The batteries of a tracked robot sit in a drawer that slides in through the bow and plugs itself into a connector on a wall at the back. Two of these parts, on that wall, guide the drawer's tail plate home and hold it down. Distances are from the wall's front face.

- Wall: 8 mm thick, 9 mm hole for an M8 × 20 screw from behind.
- Tail plate: 6 mm thick, 16.5 mm hole; it stands at 32 to 38 mm when home.
- The connector halves start to meet 11 mm before home. The plate must be in line by then.
- The drawer may arrive up to 4 mm out of line.
- Load: the drawer weighs 60 kg. In 5 g jolts each part takes about 750 N sideways.
- Damp, with battery gas possible. 60 a year.

The order of events sets the length. The tip stands 64 mm from the wall, so it enters the plate 32 mm before home. It tapers from 8 to 16 mm over its last 12 mm. An 8 mm tip in a 16.5 mm hole catches an error of 4.2 mm, and the full diameter is in the hole 20 mm before home, 9 mm before the connector meets.

The foot is 24 mm across and 29 mm long, so it ends 3 mm short of the plate and never stops the drawer. A load of 750 N at 35 mm gives 26 N m at the wall. The foot bears on a ring of 23 by 9 mm, inside its chamfer and round the wall's hole. To keep that ring shut all round asks about 8 kN of clamping. At a friction of 0.15 this also holds 1.2 kN sideways, so the foot doesn't slide in its 9 mm hole. A stainless M8 screw of class A2-70, fully tightened, gives about 11 kN. Its thread is 16 mm deep in the back.

Stainless 303 resists the damp and turns well from bar.

CAD program (build123d, mm):

```python
"""Drawer pin. It takes the drawer's tail before the dock's contacts meet, and holds it down."""

from build123d import *

PITCH = {3: 0.5, 4: 0.7, 5: 0.8, 6: 1, 8: 1.25, 10: 1.5, 12: 1.75, 17: 1}
LEAD_IN = 0.5
BAY_WALL_X = (-186, -178)
DRAWER_TAIL_X = (-146, -140)
DRAWER_PIN = (16, 64)
CUT = Mode.SUBTRACT
CENTRE = [(0, 0)]
WAYS = {"+X": (1, 0, 0), "-X": (-1, 0, 0), "+Y": (0, 1, 0), "-Y": (0, -1, 0), "+Z": (0, 0, 1), "-Z": (0, 0, -1)}


def point(axis, level, spot=(0, 0)):
    u, v = spot
    return {"X": (level, u, v), "Y": (u, level, v), "Z": (u, v, level)}[axis]


def facing(way, level, spot=(0, 0)):
    """The place on a face whose own z points along way."""
    return Location(Plane(point(way[1], level, spot), x_dir=(0, 1, 0) if way[1] == "X" else (1, 0, 0), z_dir=WAYS[way]))


def outline(corners):
    """A face through corners (u, v) or (u, v, radius)."""
    with BuildSketch(mode=Mode.PRIVATE) as sketch:
        spots = [c[:2] for c in corners]
        clockwise = sum(a[0] * b[1] - a[1] * b[0] for a, b in zip(spots, spots[1:] + spots[:1])) < 0
        Polygon(*(spots[::-1] if clockwise else spots), align=None)
        for u, v, radius in (c for c in corners if len(c) == 3 and c[2]):
            fillet(sketch.vertices().sort_by_distance((u, v, 0))[0], radius)
    return sketch.sketch


def turned(profile, edge=LEAD_IN, places=(Location(),), mode=Mode.ADD):
    """Revolves a closed profile of (diameter, z); its square outside corners are chamfered by edge."""
    spots = [Vector(d / 2, z) for d, z in profile]
    sense = sum(a.cross(b).Z for a, b in zip(spots, spots[1:] + spots[:1]))
    corners = []
    for before, here, after in zip(spots[-1:] + spots, spots, spots[1:] + spots[:1]):
        a, b = before - here, after - here
        square = edge and here.X > 0 and abs(a.dot(b)) < 1e-6 and b.cross(a).Z * sense > 0 and min(a.length, b.length) > 2.5 * edge
        corners += [here + a.normalized() * edge, here + b.normalized() * edge] if square else [here]
    solid = Solid.revolve((Plane.XZ * outline([(c.X, c.Y) for c in corners])).face(), 360, Axis.Z)
    add([place * solid for place in places], mode=mode)


def sunk(way, level, spots, profile):
    turned([(0, 0), *((d, -depth) for d, depth in profile)], 0, [facing(way, level, s) for s in spots], CUT)


def tapped(way, level, size, depth, spots=CENTRE):
    """Blind threads in the face that looks along way, each with its tap drill three pitches deeper."""
    core, end = round(size - PITCH[size], 1), depth + 3 * PITCH[size]
    sunk(way, level, spots, [(size, 0), (size, depth), (core, depth), (core, end), (0, end + 0.18 * core)])


with BuildPart() as part:
    (d, length), shoulder = DRAWER_PIN, DRAWER_TAIL_X[0] - BAY_WALL_X[1] - 3
    turned([(0, 0), (24, 0), (24, shoulder), (d, shoulder), (d, length - 12), (d / 2, length), (0, length)])
    tapped("-Z", 0, 8, 16)

result = part.part
```
